Job: seal the inlet of a hot-water tap cartridge to the tap, and press its two ceramic discs together with roughly 80 N. Before installation it must also keep the discs from falling out.

Measure from the cartridge's landing face toward the inlet, in mm. The outer disc's face is at 17.8; it is 14.7 across, with ports inside an 11.5 circle. The brass bore around the seal is 15, ending at 21.8, with a groove 16.4 across from 19.0 to 20.5. Two keyways, 17 across and 2.5 wide, run the length of this bore. The brass is 18.4 across outside, and its end is flat out to 17.8. The tap's flat seat lies anywhere from 22.8 to 23.3, reached through a thread with an 18.63 core.

Water is for drinking, up to 90 °C and 8.6 bar, with a 35 bar proof test. The part must show that the cartridge is the hot one. Quantity: 500,000 a year.

The seat depth varies by 0.5 mm, so the seal has to be a soft spring as well. Red silicone of 70 Shore A suits the heat and marks the hot side. Its free face stands at 23.8, giving 0.5 to 1.0 mm of squeeze at the seat, and its back is 0.3 mm longer than the space to the disc.

The keyways would leak past a seal on the bore, so sealing is on the two end faces. The 11.5 mm bore leaves the ports clear. The inlet face rises in ring steps to a land round the bore, which touches first.

A 15.2 mm sleeve presses lightly in the brass. Its 16.3 mm bead has a sloped leading side and a square back, catching 0.65 mm a side. Above the brass, a straight 17.2 mm wall grips a stainless support ring, 18.4 mm outside, 17.0 inside and 0.8 high. The ring stands on the end of the brass and passes the thread.

It is compression moulded, parted at the wall's foot, away from the sealing faces. The ring is bought with the seal and slid onto it before the seal is pressed into the brass.

Without the ring, 1.5 mm of rubber would stand unbacked above the brass with the seat at 23.3, and at that least squeeze I would expect it to lift before 35 bar. The ring clears the shallowest seat by 0.2 mm and leaves 0.7 mm unbacked at the deepest. There 35 bar (3.5 MPa) pushes out each millimetre of the rim with 3.5 x 0.7 = 2.45 N, a shear of 0.86 MPa in the 2.85 mm wall. With a shear modulus of about 1.8 MPa, and no help from friction at the seat, the face moves out by 3.5 x 0.7² / (2 x 1.8 x 2.85) = 0.17 mm; with 1.5 mm unbacked it would be 0.77 mm. The land is 1.15 mm wide, so it stays on the seat. The ring carries 3.5 x 1.5 x 8.5 / (0.7 x 0.8) = 80 MPa, well below its yield. I therefore expect the seal to hold; prove that at 35 bar before the production mould is cut.

The part in CadQuery (millimetres):

```python
"""Seat seal, drawn free.

Stations (..._Z) are measured from the cartridge's landing face, +z toward the inlet.
The solid's own origin lies on the outer disc's face, at station SEAL_Z.
"""

import cadquery as cq

MOUTH_Z = 21.8
EDGE = 0.3
BORE_D = 15
SHOULDER_Z = 2.4
RECESS_W = 1.5
CATCH_D, CATCH_Z = 16.4, 19  # groove for the seal's bead, RECESS_W wide
WASHER_T = 0.5
COLLAR_T = RECESS_W
WING_T = 4.2
COLLAR_Z = SHOULDER_Z + WASHER_T
WING_Z = COLLAR_Z + COLLAR_T
DRIVE_Z = WING_Z + WING_T
DISC_D = BORE_D - 0.3
MOVING_T, FIXED_T = 6.2, 3
FIXED_Z = DRIVE_Z + MOVING_T
SEAL_Z = FIXED_Z + FIXED_T
FACE_Z, SEAL_BORE = 23.8, 11.5
WALL_D, WALL_Z = 17.2, 22.9  # grips the support ring, 17 inside, which stands on the brass up to 22.6
RIDGES = ((16.2, 23.4), (13.8, FACE_Z))  # diameter and station of the face's ring steps
RIDGE_H = 0.25
BEAD_D, BEAD_W = CATCH_D - 0.1, 1.2  # it snaps into its groove and keeps the discs in
SLEEVE_D, SEAL_SQUEEZE = BORE_D + 0.2, 0.3  # free sizes: it presses on the bore and on the fixed disc


def half_section(points):
    """A polygon of (diameter, station) corners, to be revolved."""
    corners = [(d / 2, z) for d, z in points]
    return cq.Sketch().polygon(corners + corners[:1])


back_z, bead_z = SEAL_Z - SEAL_SQUEEZE, CATCH_Z + RECESS_W
face = [p for d, z in RIDGES for p in ((d + 2 * RIDGE_H, z - RIDGE_H), (d, z))]
section = (
    half_section([
        (SEAL_BORE + 2 * EDGE, back_z), (DISC_D, back_z), (SLEEVE_D, back_z + 2 * EDGE),
        (SLEEVE_D, bead_z - BEAD_W), (BEAD_D, bead_z - BEAD_W / 2), (BEAD_D, bead_z),
        (SLEEVE_D, bead_z), (SLEEVE_D, MOUTH_Z), (WALL_D, MOUTH_Z),
        (WALL_D, WALL_Z), *face[1:],  # the first step slopes straight up from the wall
        (SEAL_BORE, FACE_Z), (SEAL_BORE, back_z + EDGE)])
    .vertices(cq.selectors.BoxSelector((0, WALL_Z - 0.1, -1), (WALL_D, FACE_Z + 1, 1)))
    .fillet(EDGE)
    .reset()
)
seal = (
    cq.Workplane("XZ", origin=(0, 0, -SEAL_Z))
    .placeSketch(section)
    .revolve(360, (0, 0, 0), (0, 1, 0))
)

result = seal
```
